Bags for a shooting rest differ in length, so the clamp at each end must be set along the deck. This part is the clamp's foot. Distances are from the deck's centre, outwards.

- Two 1/4-20 button screws stand in the deck on the centre line, at 72 and 84 mm; heads 11.1 mm across. The deck ends at 88.9 mm.
- An upright 12.7 mm thick and 50.4 mm wide stands on it, flush with its inner end. The upright's 10-24 threads are 8.8 mm from that end, 19.7 mm either side of centre. An arch through its foot, 13 mm wide and 7 mm high, clears the inner screw's head.
- Inner end adjustable from 50 to at least 60 mm.
- Side bars on the deck are 50.8 mm apart and end at 66 mm.
- The clamp comes off with the screws only loosened.
- The bag pushes outwards with 100 N, 34.5 mm above the part.
- Outdoor use, 2,000 a year.

One slot does the adjusting, the guiding and the release. It is 6.8 mm wide and open at the outer end, so with the screws slack the clamp slides inwards off both and lifts away. It starts 8 mm from the inner end and meets the inner screw when that end is 60.8 mm out, which is the outer stop. The outer screw does the clamping.

The plate is 50.4 mm wide, 0.4 mm less than the gap between the bars, but only its inner 5 to 16 mm lie between them. Together with the screws in the slot they keep it straight to about 1°. It is 49 mm long.

The push gives 100 × 37 = 3,700 N mm at the slot. Across 43.6 mm of metal 5 mm thick that is about 20 MPa, easy for 6061. The thickness also hides the upright's flat-head screws, countersunk from below so that nothing scrapes the deck. It is milled and tumbled.

CAD program (CadQuery, mm):

```python
"""Adjusting plate. X runs outwards from its inner end, not from the deck's centre; Z = 0 is the underside, on the deck."""

import cadquery as cq

CLEAR_10 = 5.3
CLEAR_1_4 = 6.8
FLAT_10 = 9.8
SINK_ANGLE = 82
SINK_OVER = 0.4
CLAMP_W = 50.4
PLATE_L = 49
PLATE_T = 5
PLATE_SLOT_AT = 8
SUPPORT_SCREW_X = 8.8
SUPPORT_SCREW_Y = 19.7
OUTWARD = (False, True, False)
SUPPORT_SCREWS = [(SUPPORT_SCREW_X, y) for y in (-SUPPORT_SCREW_Y, SUPPORT_SCREW_Y)]

plate = (
    cq.Workplane("XY")
    .box(PLATE_L, CLAMP_W, PLATE_T, centered=OUTWARD)
    .moveTo(PLATE_SLOT_AT + PLATE_L / 2, 0)
    .slot2D(PLATE_L, CLEAR_1_4)
    .cutBlind(PLATE_T)
    .faces("<Z")
    .workplane(origin=(0, 0, 0))
    .pushPoints(SUPPORT_SCREWS)
    .cskHole(CLEAR_10, FLAT_10 + SINK_OVER, SINK_ANGLE)
)

result = plate
```
